- Crossbar of a small swinging motor mount, and the pin on which a pull link turns.
- Two steel side plates stand 28 mm apart on either side of the motor. Each has a 2.6 mm hole on the bar's axis for one M2.5 x 40 bolt.
- From the first plate's inner face: a nylon spacer, 4.3 mm bore and 2.5 mm long, then the link at 2.8 to 4.3 mm, with a 4.3 mm eye.
- The link must turn freely through the motor's swing of 19 degrees and not wander along the bar.
- Pull in the link: 16 N.
- The motor's case stands 4 mm from the axis.
- Needed: 18 a year. Dry, dusty, no oil.

The bar has to space the plates and let the link turn, even with the bolt fully tight. So it is a tube 28 mm long that takes the clamping itself, with a 2.6 mm bore for the bolt.

One end is turned down to 4.2 mm over a length of 4.5 mm. Spacer and link together take 4.0 mm of that, so 0.5 mm of end play stays however hard the bolt is drawn up. The shoulder keeps the link from wandering inward. The rest stays at the bar stock's 5 mm, which clears the motor's case by 1.5 mm.

A pull of 16 N is nothing to this section, so wear and machining choose the material. Stainless 303 turns cleanly and needs no coating, which would spoil the fit in the link's eye. Each end is faced and drilled half way, so a small drill needn't run the full 28 mm.

CAD program (CadQuery, mm):

```python
"""Rocker bar."""

import cadquery as cq

MOTOR_W = 28
BAR_D = 5
BAR_NECK_D = 4.2
BAR_NECK_L = 4.5
BAR_BORE = 2.6


bar = (
    cq.Workplane("XY")
    .circle(BAR_NECK_D / 2)
    .extrude(BAR_NECK_L)
    .faces("<Z")
    .edges()
    .chamfer(0.3)
    .faces(">Z")
    .workplane()
    .circle(BAR_D / 2)
    .extrude(MOTOR_W - BAR_NECK_L)
    .faces(">Z")
    .workplane()
    .hole(BAR_BORE)
)

result = bar
```
